- The surface round a heated sample block; it must catch spills and keep them out of the electronics below.
- Datum: block centre, housing top.
- Cover: opening 179 x 151, centred 5.5 forward, underside 3 down. A 4 mm sponge gasket seals it to this part, squeezed by a third.
- Steel ledges front and rear, 8 down, with M4 nuts at ±100, 72 forward and 63 back. Two M4 hinge screws pass through at ±39, 63.5 back.
- Below, a plate 16 down closes the space round the block, with another 4 mm gasket, squeezed alike.
- Sample plates of 127.8 x 85.5 are lifted out by hand.
- Lid hook, 22 wide: reaches 23 down when the lid is pushed hard shut, and sweeps from 76 to 64.5 forward. It catches a 3 x 40 cross pin, 74 forward and 11 down, which bears up on steel.
- A 105 °C plate comes down from above. Its skirt, 134 x 97 about the block centre, reaches 4.5 below the housing top at full stroke.
- 70% ethanol.
- 3,000 a year.

Heat from above and ethanol rule out the usual housing plastics, so this is moulded in glass-filled, flame-retardant PBT.

Spills run down a 0.4 mm dish into a moat of 140 x 101 mm. That leaves 6 mm beside a sample plate and nearly 8 mm in front and behind for fingertips. The moat's 2.5 mm wall ends 13.3 mm down, which squeezes the lower gasket from 4 to 2.7 mm.

The rim stands on the steel ledges and is 2.3 mm thick, so the upper gasket is squeezed alike. It runs 4.5 mm under the cover all round.

The hook needs an opening, but a plain slot would drain into the case. It becomes a closed pocket, 25 x 14 mm and 23.5 mm deep. The cross pin slides through 3.1 mm holes in its walls, and a side pin in the mould forms these. The pin is then sealed into both holes with silicone, or the pocket would leak into the case once it held 11 mm of liquid. Solid 9 mm bosses under the hinge screws reach down to the steel, so tightening does not bend the 2.5 mm top.

The part in FreeCAD (millimetres):

```python
"""Deck. About the block's axis, its top at z = 0. Its rim stands on the frame's ledges."""

import FreeCAD as App
import Part
from FreeCAD import Vector
import math

SIDES = (-1, 1)


def tan(a):
    return math.tan(math.radians(a))


def pairs(x, *others):
    """Places left and right of the middle."""
    return [(s * x, other) for other in others for s in SIDES]


WALL = 2.5
M4_WIDE = 5
TOP = 191
COVER_T = 3
DECK_X = 89.5
DECK_FRONT = 7
DECK_BACK = 158
DECK, DECK_Y = (2 * DECK_X, DECK_BACK - DECK_FRONT), (DECK_FRONT + DECK_BACK) / 2
BLOCK_Y, BLOCK_TOP, BLOCK_H = 88, 190, 13
BLOCK_Z = BLOCK_TOP - BLOCK_H
MOAT = (140, 101)
DISH = (154, 115)
DISH_DEPTH = 0.4
GASKET_T = 3
DECK_GASKET_T = 4
SQUEEZED = 2 / 3
MOAT_Z = BLOCK_Z - SQUEEZED * GASKET_T
DECK_GAP, DECK_LAP, LAP_Z = 0.5, 4.5, TOP - COVER_T - SQUEEZED * DECK_GASKET_T  # the deck's rim lies under the cover, with a gasket between
SLOT, SLOT_Y = (25, 14), 17.5
POCKET_Z, POCKET_T = 167.5, 1.8  # the latch slot is a closed pocket
DECK_SCREWS = pairs(100, 16, 151)
HINGE_SCREWS = pairs(39, 151.5)
STEEL = 1.5
LEDGE_Z = 183
KEEPER_D, KEEPER_L, KEEPER_Y = 3, 40, 14
KEEPER_Z = LEDGE_Z - STEEL - KEEPER_D / 2


def peg(d, h, draft=0.5):
    """A drafted boss or core pin, d across at its root on z = 0; a negative h hangs it."""
    return Part.makeCone(d / 2, d / 2 - abs(h) * tan(draft), abs(h), Vector(0, 0, 0), Vector(0, 0, h))


def outline(length, width, z, r=0):
    """A closed rectangle about the z axis, its corners rounded by r."""
    x, y = length / 2 - r, width / 2 - r
    corners = [Vector(x, y, z), Vector(-x, y, z), Vector(-x, -y, z), Vector(x, -y, z)]
    if not r:
        return Part.makePolygon(corners + corners[:1])
    arcs = [Part.makeCircle(r, c, Vector(0, 0, 1), 90 * i, 90 * i + 90) for i, c in enumerate(corners)]
    edges = []
    for arc, following in zip(arcs, arcs[1:] + arcs[:1]):
        edges += [arc, Part.makeLine(arc.Vertexes[-1].Point, following.Vertexes[0].Point)]
    return Part.Wire(edges)


def slab(length, width, h, r=0, draft=0):
    """A block with its root on z = 0; a negative h hangs it."""
    root = outline(length, width, 0, r)
    if not draft:
        return Part.Face(root).extrude(Vector(0, 0, h))
    inset = abs(h) * tan(draft)
    end = outline(length - 2 * inset, width - 2 * inset, h, r - inset if r else 0)
    return Part.makeLoft([root, end], True, True)


def grown(size, by):
    return size[0] + 2 * by, size[1] + 2 * by


SKIRT_Z = MOAT_Z + SQUEEZED * DECK_GASKET_T


def latch_pocket(wall=0):
    block = slab(*grown(SLOT, wall), POCKET_Z - wall - TOP, 0.5 + wall, 0.5)
    return block.translated(Vector(0, SLOT_Y - BLOCK_Y, 0))


def keeper_hole(length):
    start = Vector(-length / 2, KEEPER_Y - BLOCK_Y, KEEPER_Z - TOP)
    return Part.makeCylinder(KEEPER_D / 2 + 0.05, length, start, Vector(1, 0, 0))


depth, foot = SKIRT_Z - TOP, LEDGE_Z - TOP
middle = Vector(0, DECK_Y - BLOCK_Y, foot)

deck = slab(*grown(DECK, -DECK_GAP), -foot, draft=0.5).translated(middle)
rim = slab(*grown(DECK, DECK_LAP), LAP_Z - LEDGE_Z, 2).translated(middle)
ears = [
    slab(16, 12, LAP_Z - LEDGE_Z, 3).translated(Vector(math.copysign(abs(x) - 3, x), y - BLOCK_Y, foot))
    for x, y in DECK_SCREWS
]
deck = deck.multiFuse([rim] + ears).removeSplitter()
deck = deck.cut(slab(*grown(DECK, -DECK_GAP - WALL), -foot - WALL, draft=0.5).translated(middle))

deck = deck.multiFuse([slab(*grown(MOAT, WALL), depth, 8 + WALL, 3), latch_pocket(POCKET_T)]).removeSplitter()
for tool in (slab(*MOAT, depth, 8, 3), slab(*DISH, -DISH_DEPTH, 12), latch_pocket(), keeper_hole(KEEPER_L)):
    deck = deck.cut(tool)
deck = deck.removeSplitter()

# the moat's mouth in the dish's floor
mouth = [
    e for e in deck.Edges
    if abs(e.BoundBox.ZMin + DISH_DEPTH) < 0.01 and abs(e.BoundBox.ZMax + DISH_DEPTH) < 0.01
    and abs(e.CenterOfMass.x) < MOAT[0] / 2 + 0.1 and abs(e.CenterOfMass.y) < MOAT[1] / 2 + 0.1
]
deck = deck.makeFillet(1.5, mouth)

deck = deck.multiFuse([peg(9, foot).translated(Vector(x, y - BLOCK_Y, 0)) for x, y in HINGE_SCREWS]).removeSplitter()
for x, y in DECK_SCREWS + HINGE_SCREWS:
    deck = deck.cut(Part.makeCylinder(M4_WIDE / 2, 2 - foot, Vector(x, y - BLOCK_Y, foot - 1)))

result = deck.removeSplitter()
Part.show(result)
```
